- Houses a keypad between a robot's tool flange and a torch bracket, and carries the torch. Datum: flange face, z outward, keys facing +x.
- Flange: rim Ø62.97 × 6, reamed hole Ø6 × 7 at (−25, 0) for a pin, screw heads on Ø70.4 to be covered.
- At z = 102 a lid with a Ø60.95 spigot, then the bracket. Four M6 on Ø50 at 45° run from the bracket to the flange.
- A Ø3 pin from the bracket, at radius 30.5 and 202.5°, reaches 6 mm in.
- Nine keys 8 × 8 at y = −11, 0, 11 and z = 66, 79, 92; two of 13 × 15 at y = ±7.6, z = 49; a lamp 8 × 3 at z = 31.
- A lead with a grommet for a Ø8 hole enters at z = 18, −28°.
- Load: 3 kg, 140 mm off the axis (4.1 N m), with weld spatter.
- 300 a year.

The body is both case and structure, so it is a metal tube clamped end to end by the long screws. It is turned from 6061 bar; the windows are then milled from one side, and its outside is painted. The clamped faces, the bores and the notch are masked: a coat of 0.05 mm would take up the 0.08 mm of play on the flange's rim.

- **Tube:** Ø66 outside, Ø61 inside. The 2.5 mm wall takes the screws' clamping force, and the bore passes the keys' circuit board from the open end.
- **Flange end:** a 6 mm floor with the screw holes and a pressed seat for the pin. A Ø78 skirt laps the flange by 5 mm; its Ø63.05 bore centres the body and covers the screw heads.
- **Windows:** 0.3 mm larger than the keys all round. The thinnest web, between the two wide keys, is 1.6 mm.
- **Mouth:** a notch 3.03 wide and 6.5 deep takes the bracket's pin, so the torch can't turn on the keypad.

CAD program (build123d, mm):

```python
"""Keypad body."""

from dataclasses import dataclass
from build123d import *

SLIP = 0.03  # the bracket's pin is this much under its notch
PRESS = 0.01  # a pressed pin's hole is twice this under it
LEAD = 0.5  # lead-in chamfer
PITCH = {2: 0.4, 2.5: 0.45, 3: 0.5, 4: 0.7, 5: 0.8, 6: 1, 8: 1.25, 12: 1, **dict.fromkeys((9, 13, 14, 18, 33, 38), 0.5)}  # from M9, fine threads
CLEAR = {2: 2.4, 2.5: 2.9, 3: 3.4, 4: 4.5, 5: 5.5, 6: 6.6, 8: 9}
TOOL_D = 78
ISO_RIM = 63
ISO_RECESS = 31.5
ISO_CIRCLE = 50
ISO_PIN = 6
KEYPAD_D, KEYPAD_BORE, KEYPAD_LENGTH, KEYPAD_FLOOR, KEYPAD_LAP = 66, 61, 102, 6, 5
LID_T = 2
KEY_BOARD_X = 22
KEY_PLAY = 0.3
KEY_CORNER = 2
SMALL_KEY, WIDE_KEY = (8, 8), (13, 15)  # across, along
SMALL_KEYS = [(y, z) for z in (66, 79, 92) for y in (-11, 0, 11)]
WIDE_KEYS = [(-7.6, 49), (7.6, 49)]
LAMP, LAMP_Z = (8, 3), 31
GROMMET_ANGLE = -28
GROMMET_Z = 18
GROMMET_D = 8
BRACKET_PIN = (3, 14, 6)
BRACKET_PIN_AT = Rot(0, 0, 202.5) * Pos(KEYPAD_BORE / 2, 0, 0)
Z_TO_X, OVER = Rot(0, 90, 0), Rot(0, 180, 0)
KEY_BOARD = Plane((KEY_BOARD_X, 0, 0), x_dir=(0, 1, 0), z_dir=(1, 0, 0)).location  # the board's y is the keypad's z
DOWN = (Align.CENTER, Align.CENTER, Align.MAX)


def turned(*corners, plane=Plane.XZ):
    """Half section of a round piece, from corners (diameter, z) or (diameter, z, chamfer)."""
    spots, points = [Vector(c[0] / 2, c[1]) for c in corners], []
    for i, corner in enumerate(corners):
        neighbours = (spots[i - 1], spots[(i + 1) % len(spots)])
        points += [spots[i] + (n - spots[i]).normalized() * corner[2] for n in neighbours] if len(corner) == 3 else [spots[i]]
    return plane * Face(Wire.make_polygon(points))


def circle_of(count, circle, z, start=0.0):
    """Places on a bolt circle, z up."""
    return [Rot(0, 0, start + 360 * i / count) * Pos(circle / 2, 0, z) for i in range(count)]


def radial(angle, radius, z):
    """A place on a round wall, z outward."""
    return Rot(0, 0, angle) * Pos(radius, 0, z) * Z_TO_X


def from_below(places):
    return [p * OVER for p in places]


@dataclass
class Holes:
    """Equal holes. Each place lies in a mouth, with z out of the work."""
    places: list
    d: float
    depth: float
    kind: str = "plain"  # plain, tapped or reamed
    blind: bool = False
    seat: tuple = None  # counterbore: diameter, depth
    sink: float = None  # diameter of a 90 degree countersink

    core = property(lambda h: h.d - PITCH[h.d])
    run_out = property(lambda h: 2 * PITCH[h.d])  # drilled beyond a blind thread

    def heads(self):
        """Where the screws of these holes bear."""
        drop = self.seat[1] if self.seat else 0
        return [p * Pos(0, 0, -drop) for p in self.places]

    def reversed(self):
        """The same through holes, seen from their other mouths."""
        return Holes([p * Pos(0, 0, -self.depth) * OVER for p in self.places], self.d, self.depth, self.kind)

    def threads(self):
        return [thread(self.d, p, 0, -self.depth) for p in self.places]


def thread(d, place, z0, z1, male=False):
    return {"male": male, "d": d, "pitch": PITCH[d], "from": list((place * Pos(0, 0, z0)).position), "to": list((place * Pos(0, 0, z1)).position)}


def drill(*patterns):
    """Cuts patterns of holes in the piece that is being built."""
    for h in patterns:
        with Locations(*h.places):
            Cylinder(h.d / 2, h.depth, align=DOWN, mode=Mode.SUBTRACT)
            if h.kind == "tapped" and h.blind:
                Cylinder(h.core / 2, h.depth + h.run_out, align=DOWN, mode=Mode.SUBTRACT)
            if h.seat:
                Cylinder(h.seat[0] / 2, h.seat[1], align=DOWN, mode=Mode.SUBTRACT)
            if h.sink:
                with Locations((0, 0, 1)):
                    Cone(h.d / 4, h.sink / 2 + 1, h.sink / 2 + 1 - h.d / 4, align=DOWN, mode=Mode.SUBTRACT)


def iso_circle(z):
    return circle_of(4, ISO_CIRCLE, z, 45)


ISO_PIN_AT = Pos(-ISO_CIRCLE / 2, 0, 0)
KEYPAD_HOLES = Holes(from_below(iso_circle(0)), CLEAR[6], KEYPAD_FLOOR)
KEYPAD_PIN_HOLE = Holes(from_below([ISO_PIN_AT]), ISO_PIN - 2 * PRESS, KEYPAD_FLOOR, "reamed")
GROMMET_HOLE = Holes([radial(GROMMET_ANGLE, KEYPAD_D / 2, GROMMET_Z)], GROMMET_D, 4)
KEYPAD_NOTCH = BRACKET_PIN_AT * Pos(-1.4, 0, KEYPAD_LENGTH) * SlotCenterToCenter(3, BRACKET_PIN[0] + SLIP)  # clocks lid and bracket
KEYPAD_NOTCH_DEPTH = BRACKET_PIN[1] - BRACKET_PIN[2] - LID_T + 0.5


def key_windows():
    """The windows for keys and lamp, in the board's plane."""
    with BuildSketch() as windows:
        for spots, (wide, long) in ((SMALL_KEYS, SMALL_KEY), (WIDE_KEYS, WIDE_KEY)):
            with Locations(*spots):
                RectangleRounded(wide + 2 * KEY_PLAY, long + 2 * KEY_PLAY, KEY_CORNER + KEY_PLAY)
        with Locations((0, LAMP_Z)):
            SlotOverall(LAMP[0] + 2 * KEY_PLAY, LAMP[1] + 2 * KEY_PLAY)
    return KEY_BOARD * windows.sketch


with BuildPart() as body:
    revolve(turned((ISO_RECESS, 0), (ISO_RIM + 0.05, 0), (ISO_RIM + 0.05, -KEYPAD_LAP, LEAD), (TOOL_D, -KEYPAD_LAP, LEAD), (TOOL_D, 4), (KEYPAD_D, 8), (KEYPAD_D, KEYPAD_LENGTH),
                   (KEYPAD_BORE, KEYPAD_LENGTH, LEAD), (KEYPAD_BORE, KEYPAD_FLOOR), (ISO_RECESS, KEYPAD_FLOOR)))
    extrude(key_windows(), amount=KEYPAD_D / 2, dir=(1, 0, 0), mode=Mode.SUBTRACT)
    extrude(KEYPAD_NOTCH, amount=-KEYPAD_NOTCH_DEPTH, mode=Mode.SUBTRACT)
    drill(KEYPAD_HOLES, KEYPAD_PIN_HOLE, GROMMET_HOLE)

result = body.part
```
